Four battery leads, each 6.3 mm across, rise through a 40 mm round hole in the floor of a drone's electronics bay and are soldered to a circuit board above. They stand in one row through the hole's centre, 9 mm apart. This part closes the hole against spray and takes the pull off the solder joints. The board's underside is 6 mm above the floor, and its posts leave a clear circle of 110 mm. The leads have large plugs at their other ends, so they can't be threaded through once soldered. Expect rain, vibration and outdoor ageing. Yearly need: 300.

EPDM stands weather and ozone and grips cable insulation. The part is flat, so a steel-rule die cuts it from 3 mm sheet; a moulded grommet would need a tool for only 300 a year. Three millimetres leaves another 3 under the board.

The disc is 52 mm across. That gives a 6 mm ring all round the hole to glue to the floor, and the glued ring passes into the plate as much of a tug as the rubber's grip can hold.

The four holes are 6.0 mm, 0.3 under the leads, so the rubber grips them, but only lightly. A stretch of 5% in rubber with a shear modulus of about 1 MPa presses with some 0.1 MPa on 59 mm² of each lead, so a lead slips at about 6 N, and a hand can pull with 50 N or more. The disc alone therefore doesn't take the pull off the solder joints: a black nylon tie, 4.8 mm wide, also binds the four leads in a square bundle to a cable-tie mount under the floor, on the side where they leave, with a little slack above it. Drawn to 60 N, the tie presses on each lead with 60 × π/2 = 94 N, and the two leads beside it press with 60 N each. At a friction of 0.5 a lead then slips at 0.5 × 214 = 107 N, twice those 50 N. The floor's designer is asked to add the mount, and a 3.4 mm hole for its M3 screw 50 mm from the hole's centre. There the nut is clear of the disc and the posts, it can be reached past the board's edge, which is 42 mm out, and the leads have room to bend. At 9 mm pitch, 3 mm of rubber remains between neighbours. From each hole a slit runs to the rim, all on the same side, and a soldered lead is pressed in sideways through it. Each slit is a single cut of no width, made by one rule. The die couldn't cut a slit 0.8 mm wide: steel rule is itself about 0.7 mm thick, and two rules 0.8 mm apart leave no wood between to hold them. The single cut also lets less spray past. A solid can't hold a cut of no width, so the model shows each slit 0.02 mm wide, and the die's drawing gives it as one line.

CAD program (OpenSCAD, mm):

```openscad
// Lead grommet.

$fn = 96;

PACK_LEAD_D = 6.3;
// the rubber that holds the leads, how much smaller its holes are, and the slit that lets it go round them, which stands for one rule's cut of no width
GRIP_T = 3;
GRIP = 0.3;
GRIP_SLIT = 0.02;
GROMMET_D = 52;
LEAD_PITCH = 9;

module seal() {
    linear_extrude(GRIP_T)
        difference() {
            circle(d = GROMMET_D, $fn = 192);
            for (i = [0:3])
                translate([(i - 1.5) * LEAD_PITCH, 0]) {
                    circle(d = PACK_LEAD_D - GRIP);
                    translate([-GRIP_SLIT / 2, 0])
                        square([GRIP_SLIT, GROMMET_D]);
                }
        }
}

seal();
```
